- Closes the end of a bed deck, between two side rails of 25 mm square steel tube whose axes are 855 mm apart. The corners are flush and welded.
- The next cross member is 110 to 131 mm away. A foam mattress lies over both.
- Load: a person kneeling, 1,000 N through the mattress, shared by the two members. Factor 1.5 on yield.
- At the bed's outer ends, a leg link also presses up under the rail close to each corner, with up to 1,300 N.
- Also at the outer ends, a plastic catch is fixed to the middle of the outward face by two 4.8 mm blind rivets, 24 mm apart across the bed.
- The finished frame goes through a coating oven, so closed hollows must vent.
- 80,000 a year, one version for both ends of the deck.

Flush corners on 25 mm side rails call for the same 25 mm square section, mitred at 45° at both ends. The tube is 855 mm long on its axis and 880 mm on its outer face. Mitres also close the tube ends, so no caps are needed.

The material is S235 with a 1.2 mm wall. If half the kneeling load reaches this rail and its ends are taken as free to turn, 500 x 855 / 4 / 820 ≈ 130 MPa, a factor of 1.8. All 1,000 N as a point on the bare tube would by the same sum give about 260 MPa, past the 235 MPa yield, so that case needs a test. The link's push lands close to the corner and bends the rail little.

Two 5 mm holes in the outward wall, 12 mm to each side of the middle, take the catch's rivets. They also vent the welded frame in the oven, so they are drilled in every rail and one part serves both ends.

The part in CadQuery (millimetres):

```python
"""End rail, along x from one side rail's axis to the other's. It lies with its outward face up."""

import cadquery as cq

TUBE = 25
WALL = 1.2
TUBE_R = 2.4
DECK_W = 880
BLIND_PITCH = 24
BLIND_HOLE = 5
HALF = TUBE / 2
RAIL_FACE = DECK_W / 2
RAIL_Y = RAIL_FACE - HALF
CATCH_HOLES = [(RAIL_Y + i * BLIND_PITCH / 2, 0) for i in (-1, 1)]
length = 2 * RAIL_Y
w = TUBE
h = TUBE
wall = WALL
wall_holes = CATCH_HOLES
hole = BLIND_HOLE

bore = (
    cq.Workplane("YZ", origin=(-h, 0, 0))
    .rect(w - 2 * wall, h - 2 * wall)
    .extrude(length + 2 * h)
    .edges("|X")
    .fillet(TUBE_R - wall)
)
tube = (
    cq.Workplane("YZ", origin=(-h, 0, 0))
    .rect(w, h)
    .extrude(length + 2 * h)
    .edges("|X")
    .fillet(TUBE_R)
    .cut(bore)
)

# 45 degree mitres, long side on top
mitred = (
    cq.Workplane("XZ")
    .polyline([(-h, h), (length + h, h), (length - h, -h), (h, -h)])
    .close()
    .extrude(w, both=True)
)

# holes through the top wall only
drills = (
    cq.Workplane("XY", origin=(0, 0, h / 2))
    .pushPoints(wall_holes)
    .circle(hole / 2)
    .extrude(-2 * wall)
)

result = tube.intersect(mitred).cut(drills)
```
